A round display forms each of the robot's eyes. Something has to hold it in its socket from behind and come off again with a screwdriver.

The socket's pocket is 46.6 mm across, with a 0.5 mm chamfer round its rear edge. Its rear face, the datum, has two pilot holes for 2.2 × 9.5 mm thread-forming screws, 58 mm apart and 8.1 mm deep. The display is 46 mm across. On its back lies a foam ring, 46 mm outside and 38 mm inside. The foam is 3 mm thick when free, and should be squeezed to 2 mm when your piece lies on the datum.

A connector, 20 × 5 mm, stands out of the display's back, 11 mm below the centre. Its lead leaves rearward. The only load is the foam's push. Ten a year, two in each robot.

The foam sets the load, which is light, so a flat ring 2 mm thick is enough. Its 38 mm opening matches the foam's, so the foam is backed over its whole width. The connector's far corners lie 16.8 mm from the centre and pass through with 2 mm to spare.

Outside, the ring is 50 mm across and laps the pocket's chamfered edge by 1.2 mm. It therefore stops on the socket's face, and the squeeze is always 1 mm, however hard the screws are turned. Two ears, 8 mm wide, carry 2.5 mm clearance holes at 58 mm.

A flat piece out of sight suits the filament printer. It is PETG, printed solid, as the ears are thin and bear the screw heads.

CAD program (build123d, mm):

```python
"""Display clamp."""

from build123d import *

SIDES = (1, -1)
GLUE = 0.1  # how far the screw holes are cut past the ring's face
CLEAR = {2: 2.3, 2.2: 2.5, 2.5: 2.9, 2.9: 3.2, 3: 3.4, 5: 5.5}  # clearance holes
HEAD_ROOM = {2: 4.4, 2.2: 4.8, 2.5: 5.1, 2.9: 6.1, 3: 6.3}  # counterbores
DISPLAY_D = 46
EYE_SCREWS = 58
EAR_SCREWS = 52
CLAMP_T = 2
DISPLAY_RING = (DISPLAY_D, DISPLAY_D - 8)
Z = Vector(0, 0, 1)


def facing(at, way, x_dir=None):
    """A place whose z points along way: for a screw, out of the work."""
    return Location(Plane(at, x_dir=x_dir, z_dir=way))


CLAMP_SCREWS = {span: [facing((s * span / 2, 0, -CLAMP_T), -Z) for s in SIDES] for span in (EYE_SCREWS, EAR_SCREWS)}


def turned(profile):
    """A solid of revolution about z, from (radius, z) corners."""
    return Solid.revolve(Face(Wire.make_polygon([(r, 0, z) for r, z in profile])), 360, Axis.Z)


def bore(places, profile, mode=Mode.SUBTRACT):
    """A stepped hole at each place, from (diameter, z) corners."""
    tool = turned([(0, profile[0][1]), *((d / 2, z) for d, z in profile), (0, profile[-1][1])])
    add([place * tool for place in places], mode=mode)


def screw_holes(places, size, grip, above=0):
    """Clearance holes under the heads at places, with a counterbore that reaches so far above them."""
    head = [(HEAD_ROOM[size], 0), (HEAD_ROOM[size], above)] if above else []
    bore(places, [(CLEAR[size], -grip - GLUE), (CLEAR[size], 0), *head])


outside = DISPLAY_D + 4
inside = DISPLAY_RING[1]
span = EYE_SCREWS

with BuildPart() as clamp:
    with BuildSketch():
        Circle(outside / 2)
        SlotCenterToCenter(span, 8)
        Circle(inside / 2, mode=Mode.SUBTRACT)
    extrude(amount=-CLAMP_T)
    screw_holes(CLAMP_SCREWS[span], 2.2, CLAMP_T)

result = clamp.part
```
